Where the hollow output shaft of a travel gearbox ends in the open, this part closes it and holds the pinion shaft inside by an M10 screw that pulls with about 20 kN. The hollow shaft's end face is 28 mm inside and 45 outside, with a keyway 8 wide reaching 17.3 from the axis; the pinion shaft's tapped end lies 2 inside that face, and the gearbox's fixed boss 2 behind it. It turns at 35 rpm within reach of a fitter's hands and sleeves, in the oily pit of a coil car; production is 12 a year.

A plain disc does the holding; what shapes it is that it turns in the open. Nothing on it may catch a sleeve, so the screw is countersunk and the outer edge has a 1 mm chamfer.

- **Thickness:** 8. An M10 countersunk head is about 6.2 high, so it sinks fully and about 2 of steel remains under it.
- **Diameter:** 42 stays inside the hollow shaft's 45, so the disc can't rub on the fixed boss or the shaft seal. It bears from 28 to 42. Less the keyway that is 743 mm², or 20,000/743 = 27 MPa.
- **Back:** flat, without a spigot. The pinion shaft ends 2 short, so the screw draws the disc against the hollow shaft and not against the pinion shaft.

It is turned from C45, parted off, faced to thickness and blackened against rust.

The part in FreeCAD (millimetres):

```python
"""End washer. It turns in the open, so it is smooth and its screw is sunk."""

import FreeCAD as App
import Part
from FreeCAD import Vector

CLEAR = {4: 4.5, 6: 6.6, 8: 9, 10: 11, 16: 17.5, 24: 26}  # ISO 273, medium
END_WASHER_D = 42
END_WASHER_T = 8
PINION_SCREW = 10
END_SINK_D = 2.24 * PINION_SCREW  # ISO 10642

washer = Part.makeCylinder(END_WASHER_D / 2, END_WASHER_T)
top_edges = [e for e in washer.Edges if e.CenterOfMass.z > END_WASHER_T - 0.01]
washer = washer.makeChamfer(1, top_edges)

hole = Part.makeCylinder(CLEAR[PINION_SCREW] / 2, END_WASHER_T + 2, Vector(0, 0, -1))
# 90 degree countersink: as deep to its tip as its radius
sink = Part.makeCone(0, END_SINK_D / 2, END_SINK_D / 2, Vector(0, 0, END_WASHER_T - END_SINK_D / 2))
washer = washer.cut(hole).cut(sink)

result = washer
Part.show(result)
```
